Dry body for a swimming pipe robot, 100 a year, 0.2 MPa outside. From its centre (y forward, z up), caps 360 mm apart enter on 172.8 x 224.8 mm spigots, 25 mm long, R34.4, with two O-rings and a root stepped to 174 x 226 mm for 9.4 mm; M4 screws sit 6.5 mm in, at x ±12, ±30 above and below and z 10 in the flanks. Liners at y ±102 seal at 90 mm above, 88 mm below, under 92 mm grilles on M4 at ±36, z ±121. Flanks 180 mm apart take wings on M4 at z ±81, y -140, -70, 0, and M10 x 1 sockets at y -4, z 8. Trim plates need M4 at x ±18, y ±25 below and z -81, y 97, 147 outside; M10 deck sockets, held by nuts inside and kept from turning by their 15 mm hexagons, stand at y ±22; a 161 x 3 mm tray slides in at z -89.

The section is constant between the caps, so I extrude it in 6061 and mill only what seals or mates. At 100 a year one die run lasts for years. The 5.5 mm flank, taken as a strip clamped over 221 mm, sees 0.2 x 221² / (2 x 5.5²) = 161 MPa, against about 240 MPa yield. An inside 1 mm off centre, which the seal seats would still clean up, leaves one flank 4.5 mm and 241 MPa, which is at yield. So the die drawing must hold the flanks to at least 4.9 mm, which sees 203 MPa.

Ribs inside the section give the wing and trim screws their thread depth, and ledges form the tray's slots. Each seal seat is cut 2 mm into the wall, which cleans up an extrusion that is off size or off centre. The seat's mouth is 0.6 mm wider all round, so the O-rings pass the screw holes uncut.

Each tunnel is bored 90 mm in the deck and 88 mm in the keel, so the liner's lower seal passes the deck untouched. Cones lead both seals in. Slots in the end faces let a flat lever start a cap.

CAD program (CadQuery, mm):

```python
"""Hull. The pressure hull, about midship: an extrusion with a seal seat at each end and two tunnel bores."""

import math
import cadquery as cq

FLANK = 90  # half the width across the flat flanks
CROWN_A, CROWN_C = 145, 128  # half axes of the elliptical crowns
DECK = 123  # flat deck above the centre line
HULL_LENGTH = 360
SKIRT = 20  # parallel length of tail cap
MIDSHIP = SKIRT + HULL_LENGTH / 2
ROOM_W, ROOM_H, ROOM_R = 169, 221, 32.5  # inside of the extrusion
SEAT_STOCK, SEAT_DEPTH = 2, 28  # the milled seal seats clean up in a section that is 2 mm off size and 1 mm off centre
SEAT_W, SEAT_H, SEAT_R = ROOM_W + 2 * SEAT_STOCK, ROOM_H + 2 * SEAT_STOCK, ROOM_R + SEAT_STOCK
RELIEF, RELIEF_DEPTH, RELIEF_R = 0.6, 13, 4  # a seat's mouth is wider, so that the seals pass the screw holes uncut
RELIEF_W, RELIEF_H, RELIEF_CORNER = SEAT_W + 2 * RELIEF, SEAT_H + 2 * RELIEF, SEAT_R + RELIEF
PRY_X, PRY_W, PRY_DEPTH = 46, 14, 3  # slots in the hull's ends, in which a flat lever starts a cap off its seals
RIB_X, RIB_Z, RIB_W = 78, 81, 8.4  # ribs that take the screws of wings and trim plates
KEEL_RIB_W, KEEL_RIB_Z = 48, -106.5
TRAY_Z = -89
TRAY_W = 161
TRAY_PLAY = 2
LEDGE_X = 75
TUNNEL_Y = 102
DECK_SEAT, KEEL_SEAT = 90, 88  # stepped, so that a liner's lower seal passes the deck untouched
DECK_CONE, DECK_CONE_ANGLE, KEEL_CONE_Z, KEEL_CONE_ANGLE = 1, 30, -114, 14  # both seats are led into from above
MOUTH_Z, MOUTH_W, MOUTH_R, MOUTH_SCREW = 121, 92, 14, 36  # grille seats in deck and keel
WELL_W, WELL_L, WELL_R, WELL_Z = 76, 104, 8.5, 117  # wells for two plugs in the deck and for trim plates in the keel
DECK_LEAD_Y, FLANK_LEAD_Y, FLANK_LEAD_Z = 22, -4, 8  # the thrusters' sockets, from midship
SOCKET_SLOT_W = 15.2
SOCKET_SLOT_L = 53
SOCKET_SLOT_Z = WELL_Z - 2
TRIM_SCREW = 25
KEEL_TRIM_X = 18
FLANK_TRIM_Y = 122
LEAD_IN = 0.8
CAP_SCREW_IN, CAP_SCREW_X, CAP_SCREW_SEAT = 6.5, (-30, -12, 12, 30), 118  # in deck and keel, clear of the wings
FLANK_SCREW_UP = 10
WING_L = 220
WING_Y = SKIRT + WING_L / 2
ROOT_SCREW_Z = (-70, 0, 70)
PLUS_Z = (0, 0, 1)
MINUS_Z = (0, 0, -1)
SIDES = (-1, 1)
COARSE = {2: 0.4, 2.5: 0.45, 3: 0.5, 4: 0.7, 5: 0.8}
CLEARANCE = {2: 2.4, 2.5: 2.9, 3: 3.4, 4: 4.5, 5: 5.5}
DRILL_POINT = 140


def corners(x, y):
    return [(i * x, j * y) for i in SIDES for j in SIDES]


def turned(points):
    """The solid of a half section (radius, height) about Z."""
    return cq.Workplane("XZ").polyline(points).close().revolve(360, (0, 0, 0), (0, 1, 0))


def rounded(workplane, w, h, r, depth, at=((0, 0),)):
    """Blocks with rounded corners, raised from a workplane."""
    blocks = workplane.pushPoints(at).rect(w, h).extrude(depth)
    return blocks.edges(cq.selectors.ParallelDirSelector(workplane.plane.zDir)).fillet(r)


def bore(at, way, d, depth, pitch=0, through=False, counter=()):
    """A hole from its mouth along a way. With a pitch it is tapped to its depth, and drilled a little further if blind."""
    r = d / 2
    points = [(0, 0)]
    if counter:
        points += [(counter[0] / 2, 0), (counter[0] / 2, -counter[1]), (r, -counter[1])]
    else:
        points += [(r, 0)]
    points += [(r, -depth)]
    if through:
        points += [(0, -depth)]
    else:
        core = round(d - pitch, 2) / 2
        drill_depth = round(depth + 1.5 * pitch + 0.1, 1)
        points += [(core, -depth), (core, -drill_depth), (0, -drill_depth - core / math.tan(math.radians(DRILL_POINT / 2)))]
    seat = cq.Plane(origin=at, normal=tuple(-c for c in way))
    return turned(points).val().moved(cq.Location(seat))


def tapped(at, way, d, engaged):
    """A blind thread for a screw that enters so far."""
    pitch = COARSE[d]
    return bore(at, way, d, round(engaged + 1.5 * pitch + 0.1, 1), pitch)


def clear(at, way, screw, wall, counter=()):
    """A clearance hole for a screw."""
    return bore(at, way, CLEARANCE[screw], wall, through=True, counter=counter)


def level(z):
    return cq.Workplane("XY", origin=(0, 0, z))


def hull_extrusion():
    """The extruded section: the outline less the room, with five screw ribs and the ledges and backs of the tray's slots."""
    outline = (
        cq.Workplane("XZ")
        .ellipse(CROWN_A, CROWN_C)
        .extrude(HULL_LENGTH / 2, both=True)
        .intersect(cq.Workplane("XY").box(2 * FLANK, HULL_LENGTH, 3 * CROWN_C).translate((0, 0, DECK - 1.5 * CROWN_C)))
    )
    face = cq.Workplane("XZ", origin=(0, HULL_LENGTH / 2, 0))
    ribs = rounded(face, 20, RIB_W, 1, HULL_LENGTH, corners(RIB_X + 10, RIB_Z))
    keel_rib = rounded(face, KEEL_RIB_W, 20, 1, HULL_LENGTH, [(0, KEEL_RIB_Z - 10)])
    ledges = rounded(face, 20, 20, 1, HULL_LENGTH, [(side * (LEDGE_X + 10), TRAY_Z - 10) for side in SIDES])
    backs = face.pushPoints([(side * (TRAY_W / 2 + TRAY_PLAY + 10), TRAY_Z) for side in SIDES]).rect(20, 10).extrude(HULL_LENGTH)
    room = rounded(face, ROOM_W, ROOM_H, ROOM_R, HULL_LENGTH).cut(ribs).cut(keel_rib).cut(ledges).cut(backs)
    return outline.cut(room)


TUNNELS = [(0, end * TUNNEL_Y) for end in SIDES]
HULL_CAP_HOLES = [clear((x, end * (HULL_LENGTH / 2 - CAP_SCREW_IN), up * top), (0, 0, -up), 4, top - RELIEF_H / 2, counter=(8, top - CAP_SCREW_SEAT))
                  for end in SIDES for up, top in ((-1, CROWN_C), (1, DECK)) for x in CAP_SCREW_X]
HULL_FLANK_HOLES = [clear((side * FLANK, end * (HULL_LENGTH / 2 - CAP_SCREW_IN), FLANK_SCREW_UP), (-side, 0, 0), 4, FLANK - RELIEF_W / 2) for end, side in corners(1, 1)]
HULL_WING_HOLES = [tapped((side * FLANK, WING_Y - MIDSHIP + y, up * RIB_Z), (-side, 0, 0), 4, 6.5)
                   for side in SIDES for up in SIDES for y in ROOT_SCREW_Z]
HULL_DECK_HOLES, HULL_KEEL_HOLES = [[tapped((x, centre + y, up * MOUTH_Z), (0, 0, -up), 4, 4.5)
                                     for _, centre in TUNNELS for x, y in corners(MOUTH_SCREW, MOUTH_SCREW)] for up in (1, -1)]
FLANK_LEAD_HOLES = [bore((side * FLANK, FLANK_LEAD_Y, FLANK_LEAD_Z), (-side, 0, 0), 10, FLANK - ROOM_W / 2, through=True) for side in SIDES]
DECK_LEAD_HOLES = [bore((0, end * DECK_LEAD_Y, SOCKET_SLOT_Z), MINUS_Z, 10.2, SOCKET_SLOT_Z - ROOM_H / 2, through=True) for end in SIDES]
KEEL_TRIM_HOLES = [tapped((x, y, -WELL_Z), PLUS_Z, 4, 5) for x, y in corners(KEEL_TRIM_X, TRIM_SCREW)]
FLANK_TRIM_HOLES = [tapped((side * FLANK, FLANK_TRIM_Y + y, -RIB_Z), (-side, 0, 0), 4, 5) for side, y in corners(1, TRIM_SCREW)]
HULL_HOLES = (HULL_CAP_HOLES, HULL_FLANK_HOLES, HULL_WING_HOLES, HULL_DECK_HOLES, HULL_KEEL_HOLES, FLANK_LEAD_HOLES, DECK_LEAD_HOLES, KEEL_TRIM_HOLES, FLANK_TRIM_HOLES)
DECK_CONE_L = DECK_CONE / math.tan(math.radians(DECK_CONE_ANGLE))
KEEL_CONE = (KEEL_RIB_Z - KEEL_CONE_Z) * math.tan(math.radians(KEEL_CONE_ANGLE))

hull = hull_extrusion()
for end in SIDES:
    outer, inner = (">Y", "<Y") if end > 0 else ("<Y", ">Y")
    face = cq.Workplane("XZ", origin=(0, end * HULL_LENGTH / 2, 0))
    seat = rounded(face, SEAT_W, SEAT_H, SEAT_R, end * SEAT_DEPTH)
    relief = rounded(face, RELIEF_W, RELIEF_H, RELIEF_CORNER, end * RELIEF_DEPTH).faces(inner).edges().fillet(RELIEF_R)
    hull = hull.cut(seat).cut(relief)
    mouth = hull.faces(outer).val().innerWires()[0]
    hull = hull.newObject(mouth.Edges()).chamfer(LEAD_IN)

hull = hull.cut(cq.Workplane("XY").pushPoints(corners(PRY_X, HULL_LENGTH / 2)).box(PRY_W, 2 * PRY_DEPTH, 2 * CROWN_C))

for up in SIDES:
    hull = hull.cut(rounded(level(up * MOUTH_Z), MOUTH_W + 1, MOUTH_W + 1, MOUTH_R + 0.5, up * 20, TUNNELS))
    hull = hull.cut(rounded(level(up * WELL_Z), WELL_W, WELL_L, WELL_R, up * 20))
hull = hull.cut(level(SOCKET_SLOT_Z).slot2D(SOCKET_SLOT_L + SOCKET_SLOT_W, SOCKET_SLOT_W, 90).extrude(WELL_Z - SOCKET_SLOT_Z))

deck, keel = DECK_SEAT / 2, KEEL_SEAT / 2
tunnel = turned([(0, MOUTH_Z), (deck + DECK_CONE, MOUTH_Z), (deck, MOUTH_Z - DECK_CONE_L), (deck, 0), (keel + KEEL_CONE, KEEL_RIB_Z), (keel, KEEL_CONE_Z),
                 (keel, LEAD_IN - MOUTH_Z), (keel + LEAD_IN, -MOUTH_Z), (0, -MOUTH_Z)])
for x, y in TUNNELS:
    hull = hull.cut(tunnel.translate((x, y, 0)))

hull = hull.cut(cq.Workplane(obj=cq.Compound.makeCompound([hole for group in HULL_HOLES for hole in group])))

result = hull
```
